Two of these carry a drone's tilting camera between them. One design must serve both ends. Datum: the tilt axis and the cheek's face toward the camera.

- A horizontal plate lies 35 mm above the axis. Two M3 screws come down through it, ±13 mm fore and aft and 3 mm behind the datum face, reaching 5 mm in.
- Left end: a 5 × 13 × 4 mm ball bearing, flush with the datum face, pushed in from there.
- Right end: a motor 35 mm across on the same face, with a 12.95 mm pilot 2 mm long and four M3 threads on a 22 mm circle. Leads leave through its hollow shaft, in a grommet for an 11 mm hole in a 2 mm wall.
- Camera and cradle weigh 0.5 kg; landings reach 2 g.
- 80 a year.

The bearing is 13 mm and the motor pilot 12.95 mm, so one seat can serve both ends and the shop makes a single part. The seat is 12.99 mm and 4 mm deep, from the camera's side: a light press for the bearing, and 0.04 mm of play for the pilot. Behind it a 2 mm wall with an 11 mm hole stops the bearing on the left and holds the lead grommet on the right. The four motor holes are simply left empty on the left.

Seat and wall add up to 6 mm of thickness. That also leaves 1.5 mm on each side of the M3 threads in the top edge. The load is only about 10 N in a landing, so I need no more.

The lower end is an 18 mm radius, just covering the 35 mm motor, and the sides widen to 40 mm at the top for the two screws. It is profiled and bored from 6061-T6, then anodised.

The model, in OpenSCAD:

```openscad
// Yoke cheek. Its seat takes the bearing on the left and the motor's pilot on the right; z points to the camera.

$fn = 96;

PLATE = 3;  // all plates
CLEAR = 3.4;  // M3 clearance hole
CORE = 2.5;  // M3 tap drill
RUN_OUT = 2;  // tap drill beyond a blind thread
LEAD_IN = 0.5;
EDGE_TAP = 8;  // depth of blind M3 threads in milled pieces
ARM_Z = 510;
FRAME_GAP = 36;
FLOOR_Z = ARM_Z - FRAME_GAP / 2;
BELLY_Z = FLOOR_Z - PLATE;
TILT_Z = 437;
ISOLATOR_H = 14;
MOUNT_Z = BELLY_Z - ISOLATOR_H - PLATE;
YOKE_T = 6;
YOKE_R = 18;
YOKE_TOP = 40;
YOKE_TAP = 13;
BEARING = [5, 13, 4];
BEARING_SEAT = BEARING[1] - 0.01;  // N7
BEARING_SHOULDER = 11;
TILT_PCD = 22;
YOKE_H = MOUNT_Z - TILT_Z;
eps = 0.01;

module bolt_circle(d) {
    for (k = [0:3])
        rotate(45 + 90 * k) translate([d / 2, 0]) children();
}

// Holes go down from z = 0.
module hole(d, depth) {
    translate([0, 0, -depth]) cylinder(d = d, h = depth + eps);
}

module tapped(d, depth) {
    hole(d, depth);
    hole(CORE, depth + RUN_OUT);
}

module lead_in(d) {
    translate([0, 0, -LEAD_IN])
        cylinder(r1 = d / 2, r2 = d / 2 + LEAD_IN + eps, h = LEAD_IN + eps);
}

module profile() {
    difference() {
        union() {
            circle(YOKE_R);
            polygon([
                [YOKE_R, 0],
                [YOKE_TOP / 2, YOKE_H],
                [-YOKE_TOP / 2, YOKE_H],
                [-YOKE_R, 0]
            ]);
        }
        bolt_circle(TILT_PCD) circle(d = CLEAR);
        circle(d = BEARING_SHOULDER);
    }
}

difference() {
    translate([0, 0, -YOKE_T]) linear_extrude(YOKE_T) profile();
    hole(BEARING_SEAT, BEARING[2]);
    lead_in(BEARING_SEAT);
    for (x = [YOKE_TAP, -YOKE_TAP])
        translate([x, YOKE_H, -YOKE_T / 2]) rotate([-90, 0, 0]) tapped(3, EDGE_TAP);
}
```
